- One of twelve coils of a servo motor, each on its own tooth; four in series make a phase.
- Electrical need: 20 turns, 16.5 A continuous, 50 A for 3 s.
- Datum: the motor's axis and the middle of the core. With its insulation the tooth is 10.5 mm wide and 93.4 mm long.
- Fences limit the turns to between 38.3 and 54.4 mm from the axis.
- Teeth stand 30° apart. Between two finished coils a lane of at least 4.5 mm must stay open for the tool that lays the wire.
- Both ends leave toward a circuit board at one end of the core, whose faces lie 54 and 56 mm from the middle. They pass through it to be soldered.
- 36,000 a year.

The lane between coils decides the shape. Slots narrow toward the axis, so the coil must get thinner there.

I use enamelled copper wire of 1.6 mm, laid round the tooth in place. Its 2.0 mm² carry 8.2 A/mm² at 16.5 A. The 20 turns lie in three layers of 9, 7 and 4, which shorten toward the bore. Each layer nests in the grooves of the one below: at a pitch of 1.7 mm it adds only 1.47 mm a side. Two neighbours then leave a lane of about 4.7 mm.

The first layer runs from bore to yoke, the second back, and the third out again. The last run fills a free groove in the second layer. The coil thus starts near the bore and finishes near the yoke, on opposite flanks, with both ends toward the board. They reach 57.5 mm from the middle, 1.5 mm through it. Corners are bent to 2.5 mm on the wire's centre line.

The part in CadQuery (millimetres):

```python
"""Stator coil."""

from math import cos, radians, sin
import cadquery as cq

STACK_Z = 128
LAM_T = 0.5
LAMS = 168
STACK = LAM_T * LAMS
STACK_MID = STACK_Z + STACK / 2
TOOTH_W = 10
LINER_T = 0.25
SADDLE_H = 4.7
OUTER_FENCE_H = 12
WIRE_D, WIRE_PITCH, WIRE_BEND, LAYER_TURNS = 1.6, 1.7, 2.5, (9, 7, 4)
FIRST_TURN_AT = 52.9
RING_T = 2
RING_Z = STACK_Z - OUTER_FENCE_H - RING_T


def polar(radius, angle):
    return radius * cos(radians(angle)), radius * sin(radians(angle))


def coil_corners():
    """The corners of the wire's way round its tooth, from the start lead to the end lead; z = 0 is the stack's middle.
    The first layer runs from the bore to the yoke, the second back in its grooves, the third to the yoke again; the last run fills the second's free groove."""
    first, second, third = ([k // 2 for k in range(2 * turns)] for turns in LAYER_TURNS)
    runs = [*((place, 0) for place in first[::-1]), *((place, 1) for place in [*second[1:], LAYER_TURNS[1]]), *((place, 2) for place in third[:0:-1]), (0, 1)]
    lead = STACK_MID - RING_Z + 1.5
    ends = [lead, *(STACK / 2 + SADDLE_H + WIRE_D / 2 + max(a, b) * WIRE_PITCH for (_, a), (_, b) in zip(runs, runs[1:])), lead]
    inward, outward = polar(WIRE_PITCH, 60)
    return [cq.Vector(FIRST_TURN_AT - place * WIRE_PITCH - layer * inward, (-1) ** k * ((TOOTH_W + WIRE_D) / 2 + LINER_T + layer * outward), (-1) ** k * z)
            for k, (place, layer) in enumerate(runs) for z in (-ends[k], ends[k + 1])]


corners = coil_corners()
edges, here = [], corners[0]
for before, corner, after in zip(corners, corners[1:], corners[2:]):
    back, on = (before - corner).normalized() * WIRE_BEND, (after - corner).normalized() * WIRE_BEND
    edges += [cq.Edge.makeLine(here, corner + back), cq.Edge.makeTangentArc(corner + back, back * -1, corner + on)]
    here = corner + on
path = cq.Wire.assembleEdges([*edges, cq.Edge.makeLine(here, corners[-1])])

result = (
    cq.Workplane("XY", origin=corners[0].toTuple())
    .circle(WIRE_D / 2)
    .sweep(path, transition="transformed", clean=False)
)
```
